Close one end of a titanium pressure tube at 61.3 MPa and bring all its cables through. The tube is 150 mm outside, with a 104 mm seal bore 26 mm deep and four M6 threads at 63.5 mm radius on the diagonals. Six connectors with 7/16-20 UNF studs 13 mm long take plugs 22 mm in diameter; a relief valve with the same thread must stay clear of them. Measured from the axis, the inside carries a tray on two M5 screws at ±12 mm, 35 mm down, and four M6 rods at ±30 mm across and ±31 mm up. The cap must come off on deck without prying. Eight a year.

Titanium grade 2 matches the tube. The cap is turned, then milled and drilled. A 36 mm flange and a 24 mm spigot make 60 mm in all. As a simply supported plate it sees 1.24 × 61.3 × (52/60)² = 57 MPa, or about 94 MPa once the port threads take their share of the section. The sea presses the flange on the tube's end at about 125 MPa, so the screws only hold it at the surface.

Two grooves in the spigot take O-rings of 3.53 mm cord at 20% squeeze. The six ports stand on a 27 mm radius, which leaves 5 mm between plugs. Their circle is raised 12 mm, leaving 16 mm of metal between the tray's threads and the nearest wire holes. The relief valve enters through the rim, away from the plugs. Two M6 threads in the flange let screws push the cap off its seals.

The part in OpenSCAD (millimetres):

```openscad
// Logger connector cap. The tube's axis is z, with the sea at +z; the brief's up is +y.

$fn = 96;
eps = 0.01;

function polar(radius, angles) = [for (a = angles) radius * [cos(a), sin(a)]];

M5_PITCH = 0.8;
M6_PITCH = 1;
M6_CLEAR = 6.6;
EDGE = 0.5;  // broken edges and lead-ins
LOGGER_D = 150;
LOGGER_SEAL = 104;
SPIGOT_T = 24;
CAP_PLAY = 0.08;
PORT_FLANGE_T = 36;  // the logger's connector cap is thicker for its six ports
GLAND_DEPTH = 2.8;
GLAND_W = 4.8;
GLANDS = [5, 14];
CAP_SCREW_ANGLES = [45, 135, 225, 315];
CAP_TAP = 13;
COUNTERBORE_D = 10.5;
CAP_GRIP = 15.5;
JACKING_ANGLES = [0, 180];  // two M6 screws push a cap off its O-rings
JACKING_THREAD = 12;
PORT_D = 11.11;
PORT_TAP = 16;
PORT_DRILL = 9.9;
VALVE_Z = 11;
VALVE_SPOT_D = 19;
VALVE_SPOT_DEPTH = 1;
VALVE_DRILL_L = 21;
VALVE_WAY = 5;
VALVE_WAY_IN = 8.5;
PORT_R = 27;
PORT_RISE = 12;
PORTS = [for (p = polar(PORT_R, [0:60:300])) p + [0, PORT_RISE]];
TRAY_SCREWS = [[-12, -35], [12, -35]];
TRAY_TAP = 12;
CHASSIS_RODS = [for (i = [-1, 1], j = [-1, 1]) [i * 30, j * 31]];

module at(points, z = 0) {
    for (p = points) translate([p.x, p.y, z]) children();
}

module bore(d, z0, z1) {
    translate([0, 0, z0]) cylinder(d = d, h = z1 - z0);
}

// A blind tapped hole, down from z = 0.
module tapped(d, pitch, thread) {
    bore(d, -thread, eps);
    bore(d - pitch, -thread - 3 * pitch, eps);
}

// A hole along +y, from one radius out to another.
module radial_hole(d, z, r0, r1) {
    translate([0, 0, z]) rotate([-90, 0, 0]) bore(d, r0, r1);
}

function cap_screws(angles) = polar((LOGGER_D + LOGGER_SEAL) / 4, angles);

module cap_profile(flange) {
    r = LOGGER_D / 2;
    spigot = (LOGGER_SEAL - CAP_PLAY) / 2;
    difference() {
        polygon([
            [0, -SPIGOT_T],
            [spigot - EDGE, -SPIGOT_T],
            [spigot, -SPIGOT_T + EDGE],
            [spigot, 0],
            [r, 0],
            [r, flange - EDGE],
            [r - EDGE, flange],
            [0, flange]
        ]);
        for (depth = GLANDS)
            translate([LOGGER_SEAL / 2 - GLAND_DEPTH, -depth - GLAND_W])
                square([GLAND_DEPTH, GLAND_W]);
    }
}

// The flange stands on z = 0, the spigot hangs under it.
module cap_blank(flange) {
    difference() {
        rotate_extrude($fn = 288) cap_profile(flange);
        at(cap_screws(CAP_SCREW_ANGLES)) {
            bore(M6_CLEAR, -eps, flange + eps);
            bore(COUNTERBORE_D, CAP_GRIP, flange + eps);
        }
        at(cap_screws(JACKING_ANGLES)) {
            bore(6, -eps, flange + eps);
            bore(M6_CLEAR, JACKING_THREAD, flange + eps);
        }
    }
}

module ports(points, flange) {
    at(points) {
        bore(PORT_D, flange - PORT_TAP, flange + eps);
        bore(PORT_DRILL, -SPIGOT_T - eps, flange + eps);
    }
}

// In from the rim, then down into the case.
module valve_port() {
    seat = LOGGER_D / 2 - VALVE_SPOT_DEPTH;
    way = LOGGER_SEAL / 2 - VALVE_WAY_IN;
    radial_hole(VALVE_SPOT_D, VALVE_Z, seat, LOGGER_D);
    radial_hole(PORT_D, VALVE_Z, seat - PORT_TAP, LOGGER_D);
    radial_hole(PORT_DRILL, VALVE_Z, seat - VALVE_DRILL_L, LOGGER_D);
    radial_hole(VALVE_WAY, VALVE_Z, way - VALVE_WAY, LOGGER_D);
    translate([0, way, 0]) bore(VALVE_WAY, -SPIGOT_T - eps, VALVE_Z);
}

difference() {
    cap_blank(PORT_FLANGE_T);
    ports(PORTS, PORT_FLANGE_T);
    valve_port();
    at(TRAY_SCREWS, -SPIGOT_T) rotate([180, 0, 0]) tapped(5, M5_PITCH, TRAY_TAP);
    at(CHASSIS_RODS, -SPIGOT_T) rotate([180, 0, 0]) tapped(6, M6_PITCH, CAP_TAP);
}
```
